The ends of a vanity have flat plywood panels that should look framed and raised. Design the horizontal strip of that frame. There are two on each end, 1,200 a year.

1. The panel shows in an opening 445 mm wide and 298 mm high. It lies 6 mm behind the face of the surrounding posts and rails.
2. The border must stay behind that face and leave an even, narrow gap to the wood round it, like the 2 mm gaps round the vanity's drawers.
3. At each corner it meets an upright strip of the same section at 90 degrees.
4. It carries no load. It gets painted with the panel and is wiped daily.

This is a trim piece, so its fit and its corners matter more than strength. It's cut from a mahogany strip 11 mm wide and 5 mm thick. Lying on the panel, it ends 1 mm behind the frame's face, where it's protected.

The outer edge is 441 mm long, which leaves 2 mm at each end of the opening. Both ends are cut at 45 degrees in the plane of the panel, so the inner edge is 419 mm long and no end grain shows at the corners.

The two front edges have 0.8 mm chamfers, because paint wears through first on a sharp edge. The back is flat and glued to the panel, so no nail holes need filling. One moulded strip also serves for the uprights.

The part in FreeCAD (millimetres):

```python
"""Long border."""

import FreeCAD as App
import Part
from FreeCAD import Vector

DEPTH = 545
POST = 50
SHORT = DEPTH - 2 * POST
GAP, BORDER_W, BORDER_T, BORDER_EASE = 2, 11, 5, 0.8

length = SHORT - 2 * GAP

# A flat border on a panel's face, mitred at 45 degrees; it grows longer toward +Z.
points = [
    Vector(-length / 2, 0, 0),
    Vector(length / 2, 0, 0),
    Vector(length / 2 - BORDER_W, 0, -BORDER_W),
    Vector(-length / 2 + BORDER_W, 0, -BORDER_W),
]
outline = Part.makePolygon(points + points[:1])
border = Part.Face(outline).extrude(Vector(0, -BORDER_T, 0))

# The two long edges of the front face
long_edges = [
    e
    for e in border.Edges
    if e.BoundBox.YMax < -BORDER_T + 0.01 and e.BoundBox.ZLength < 0.01
]
result = border.makeChamfer(BORDER_EASE, long_edges)

Part.show(result)
```
